80,000 a year of these: four to a bushing, each passing the force of one stud to the porcelain collar.

The datum is the stud's axis, with heights from the underside of the pressed ring that pushes down on the piece with 7.5 kN. The stud is M10. The ring has a rim 16 mm out from the stud on the side away from the bushing, reaching 6 mm down; the piece may lean on it.

The bushing's axis is 61.5 mm away. Its collar has a radius of 54 mm, as fired up to 55.6 mm. The collar's top edge is 8 mm down, and from there its shoulder rises inward at 15°. The flat shoulder is usable from 45 to 52 mm radius. The tank cover lies 31 mm down and must not be touched.

Collar heights vary, so the piece must settle by itself. Rain and frost.

The piece works as a lever with three seats. A nose reaches 14 mm toward the bushing and lies on the shoulder. A leg runs 22 mm down the stud and leans on it. A heel, 15.95 mm out, sits in the ring's rim. The leg ends 9 mm above the cover, so the whole 7.5 kN goes to the nose.

Between the largest collar and the stud only 0.9 mm is left, too little for a wall. The leg is therefore open toward the collar, with a mouth 8 mm wide, and is cut back to clear a nominal collar by 2.4 mm. The largest collar takes 1.6 mm of it, and the foot swings in by 0.5 mm, the play in its 11 mm hole, before it meets the stud. That leaves 0.3 mm at the largest collar. With a cut of only 1.8 mm the leg would be 0.3 mm short of room and would press on the side of the porcelain.

The top is a ridge 5 mm wide that falls away at 5° on both sides. The piece rocks on it until the leg meets the stud, and so follows collars of different height.

At this number I die cast it in A380 aluminium. The stud hole is cored, 11 mm at the foot, with 1.5° draft.

The part in build123d (millimetres):

```python
"""Clamping piece. About its stud, the top at z = 0; the nose at -x lies on the collar, the heel at +x in the ring's rim."""

from math import radians, tan
from build123d import *

COLLAR_D, COLLAR_Z, COLLAR_H = 108, 76, 20  # DIN 42531: collar 111 at most
SHOULDER_SLOPE, COLLAR_TAPER = 15, 1.5  # the side has the draft of the clamping pieces' legs
STUD_CIRCLE, STUD_HOLE = 123, 11
RING_T = 2
RING_H = 8
RING_TOP = 106
LOBE_R = 18
CLAMP_H, CLAMP_W, CLAMP_FOOT, CLAMP_HEAD = 22, 26, 18, 8.5
NOSE_REACH, NOSE_W, HEEL_W, CLAMP_PARTING = 14, 26, 12, 4
CROWN_W, CROWN_FALL = 5, 5  # it rocks on this ridge until its leg meets the stud
COLLAR_ROOM = 2.4  # the largest collar takes 1.6 of it, and the leg's swing onto its stud 0.5
MOUTH_W, MOUTH_X, MOUTH_DRAFT = 8, 3, 3  # the leg is open toward the collar
SEAT_PLAY, CAST_DRAFT = 0.05, 1.5
STUD_R = STUD_CIRCLE / 2
CLAMP_TOP = RING_TOP - RING_T
HEEL_REACH = LOBE_R - RING_T - SEAT_PLAY


def rise(run, angle):
    return run * tan(radians(angle))


def outline(corners):
    """A face from its corners: (x, y), or (x, y, radius) where the corner is rounded."""
    with BuildSketch() as shape:
        with BuildLine():
            Polyline([corner[:2] for corner in corners], close=True)
        make_face()
        for x, y, radius in (corner for corner in corners if len(corner) == 3):
            fillet(shape.vertices().sort_by_distance((x, y, 0))[0], radius)
    return shape.sketch


def turned(corners):
    """A solid of revolution about z, from the corners (r, z) of its half section."""
    with BuildPart() as body:
        with BuildSketch(Plane.YZ):
            add(outline(corners))
        revolve(axis=Axis.Z)
    return body.part


def shoulder_z(r):
    """The height of the collar's sloping shoulder at the radius r."""
    return COLLAR_Z + COLLAR_H + rise(collar_r(COLLAR_Z + COLLAR_H) - r, SHOULDER_SLOPE)


def collar_r(z):
    """The radius of the collar's side at the height z."""
    return COLLAR_D / 2 - rise(z - COLLAR_Z, COLLAR_TAPER)


def mirrored(half):
    return half + [(x, -y, *radius) for x, y, *radius in reversed(half) if y]


def make_clamp_hole():
    with BuildPart() as hole:
        with BuildSketch(Plane.XY.offset(-CLAMP_H)):
            Circle(STUD_HOLE / 2)
        extrude(amount=CLAMP_H, taper=-CAST_DRAFT)
    return hole.part


def make_clamp_mouth():
    """Opens the stud's hole toward the collar, from the foot up to the nose."""
    with BuildPart() as mouth:
        with BuildSketch(Plane.XY.offset(-CLAMP_H)), Locations((-MOUTH_X, 0)):
            Rectangle(NOSE_REACH, MOUTH_W, align=(Align.MAX, Align.CENTER))
        extrude(amount=COLLAR_Z + COLLAR_H - CLAMP_TOP + CLAMP_H, taper=MOUTH_DRAFT)
    return mouth.part


heel, waist, edge = HEEL_REACH, CLAMP_W / 2, collar_r(COLLAR_Z + COLLAR_H) + COLLAR_ROOM
with BuildPart() as piece:
    with BuildSketch(Plane.XY.offset(-CLAMP_PARTING)) as bar:
        Polygon(*mirrored([(heel + 1, HEEL_W / 2), (-NOSE_REACH, NOSE_W / 2)]), align=None)
    extrude(bar.sketch, CLAMP_PARTING, taper=CAST_DRAFT)
    extrude(bar.sketch, CLAMP_PARTING - CLAMP_HEAD, taper=CAST_DRAFT)
    add(turned([(0, 0), (heel - 0.1, 0, 3.5), (heel, -CLAMP_PARTING), (heel - 0.1, RING_T - RING_H - 0.5, 1),
                (waist - 1, -CLAMP_HEAD), (0, -CLAMP_HEAD)]), mode=Mode.INTERSECT)
    add(turned([(0, 0), (waist - 0.1, 0, 2), (waist, -CLAMP_PARTING), (waist - 0.2, -CLAMP_HEAD - 0.5, 5),
                (CLAMP_FOOT / 2, -CLAMP_H, 0.8), (0, -CLAMP_H)]))
    for side in (1, -1):  # the top falls away on both sides of the ridge
        split(bisect_by=Plane((side * CROWN_W / 2, 0, 0), z_dir=(rise(side, CROWN_FALL), 0, 1)), keep=Keep.BOTTOM)
    with Locations((-STUD_R, 0, -CLAMP_TOP)):  # room for the collar
        add(turned([(0, COLLAR_Z), (COLLAR_D / 2 + COLLAR_ROOM, COLLAR_Z), (edge, shoulder_z(edge), 2), (0, shoulder_z(0))]), mode=Mode.SUBTRACT)
    add(make_clamp_hole(), mode=Mode.SUBTRACT)
    add(make_clamp_mouth(), mode=Mode.SUBTRACT)

result = piece.part
```
